Between the motor and the roller of a robot vacuum's main brush sits one intermediate shaft. Design the gear that turns on it. Heights are in mm from the gear case's mounting face.

- Driven by a brass pinion: module 0.5, 11 teeth, 20°, shift +0.35, from 7 to 12, at 20.35 between centres, of which 0.1 is left for swelling.
- Drives an acetal gear: module 0.8, 26 teeth, no shift, from 3.2 to 8.4, at 18.4 between centres.
- Turns on a fixed steel pin, 2 mm.
- Thrust faces of the case at 2.6 and 13.1.
- The driven gear takes up to 0.15 N m in a jam; this gear turns at about 1,300 rpm.
- Dust, damp and a warm motor beside it.
- Yearly need: 100,000.

The centres fix the teeth: 2 × 20.25 / 0.5 - 11 = 70 for the wheel, with a shift of -0.35 to suit the pinion, and 2 × 18.4 / 0.8 - 26 = 20 for the small gear. I mould both as one piece, so no joint has to carry the torque.

Nylon is my choice because the next gear is acetal, and unlike plastics wear each other less. It swells with damp, and the extra 0.1 mm between centres is there for that.

In a jam the small teeth see 0.15 / 0.0104 = 14 N. Over 5.2 mm of common face that bends them with about 11 MPa.

Solid, the gear would sink and warp. I core the wheel down to a 2 mm web and hollow the small gear from its end, which leaves rims of about 1.5 and 1.7 mm. The bore is 2.06 at its middle and opens slightly to both ends. The gear is 10 mm long and floats 0.5 between the thrust faces.

The part in build123d (millimetres):

```python
"""Brush gear."""

import math
from build123d import *

DRAFT = 0.6
BACKLASH = 0.07  # off each tooth
BRUSH_GEAR = ((0.5, 70, -0.35), (0.8, 20, 0))
GEAR_PIN_D = 2


def drafted(face, z0, z1, draft=DRAFT):
    """The face at z0, drawn out to z1. It narrows on its way by the draft; a negative draft widens it."""
    solid = Solid.extrude(face.moved(Location((0, 0, z0))), (0, 0, z1 - z0))
    walls = [f for f in solid.faces() if abs(f.normal_at().Z) < 0.5]
    return solid.draft(walls, Plane((0, 0, z0), z_dir=(0, 0, z1 - z0)), draft) if draft else solid


class Pad(BasePartObject):
    """A sketch, extruded with draft from z0 to z1."""

    def __init__(self, sketch, z0, z1, draft=DRAFT, mode=Mode.ADD):
        super().__init__(Part([drafted(face, z0, z1, draft) for face in sketch.faces()]), mode=mode)


class Peg(Pad):
    """A drafted round post or hole, d across at z0."""

    def __init__(self, d, z0, z1, draft=DRAFT, mode=Mode.ADD):
        super().__init__(Face(Wire.make_circle(d / 2)), z0, z1, draft, mode)


class Turned(BasePartObject):
    """An outline of (radius, z), revolved about Z."""

    def __init__(self, *outline, mode=Mode.ADD):
        super().__init__(Solid.revolve(Face(Wire.make_polygon([(r, 0, z) for r, z in outline])), 360, Axis.Z), mode=mode)


def polar(r, angle, centre=(0, 0)):
    return centre[0] + r * math.cos(math.radians(angle)), centre[1] + r * math.sin(math.radians(angle))


def teeth(module, count, shift):
    """An involute gear of 20 degrees, with a tooth on +x."""
    pressure = math.radians(20)
    base = module * count / 2 * math.cos(pressure)
    root, tip = module * (count / 2 - 1.25 + shift), module * (count / 2 + 1 + shift)
    involute = lambda angle: math.tan(angle) - angle
    thick = math.pi / 2 + 2 * shift * math.tan(pressure) - BACKLASH / module
    half = lambda r: math.degrees(thick / count + involute(pressure) - involute(math.acos(min(base / r, 1))))
    flank = (root, 0.55 * root + 0.45 * tip, tip)
    edges = []
    for k in range(count):
        middle, gap = 360 * k / count, 360 * (k + 0.5) / count
        up, down = [polar(r, middle - half(r)) for r in flank], [polar(r, middle + half(r)) for r in flank[::-1]]
        following = polar(root, middle + 360 / count - half(root))
        for points in (up, (up[2], polar(tip, middle), down[0]), down, (down[2], polar(root, gap), following)):
            edges.append(Edge.make_three_point_arc(*points))
    return Face(Wire(edges))


gear = BRUSH_GEAR
wheel_z = (8.8, 12.8)
pinion_z = (2.8, 8.8)
web = 2

wheel, pinion = gear
rim, hub = wheel[0] * (wheel[1] / 2 - 4.5), pinion[0] * (pinion[1] / 2 + 1.5)
away = wheel_z[0] if wheel_z[1] == pinion_z[0] else wheel_z[1]
toward = sum(wheel_z) - away
with BuildPart() as part:
    Pad(teeth(*wheel), *wheel_z, 0)
    Pad(teeth(*pinion), *pinion_z, 0)
    floor = toward + math.copysign(web, away - toward)
    Turned((2.4, away), (2.5, floor), (rim - 0.1, floor), (rim, away), mode=Mode.SUBTRACT)
    if hub > 8:
        tip = sum(pinion_z) - toward
        Turned((2.4, tip), (2.5, toward), (hub - 4, toward), (hub - 3.9, tip), mode=Mode.SUBTRACT)
    ends = sorted((*wheel_z, *pinion_z))
    Peg(GEAR_PIN_D + 0.06, sum(ends) / 4, ends[0], -0.52, Mode.SUBTRACT)
    Peg(GEAR_PIN_D + 0.06, sum(ends) / 4, ends[-1], -0.52, Mode.SUBTRACT)

result = part.part
```
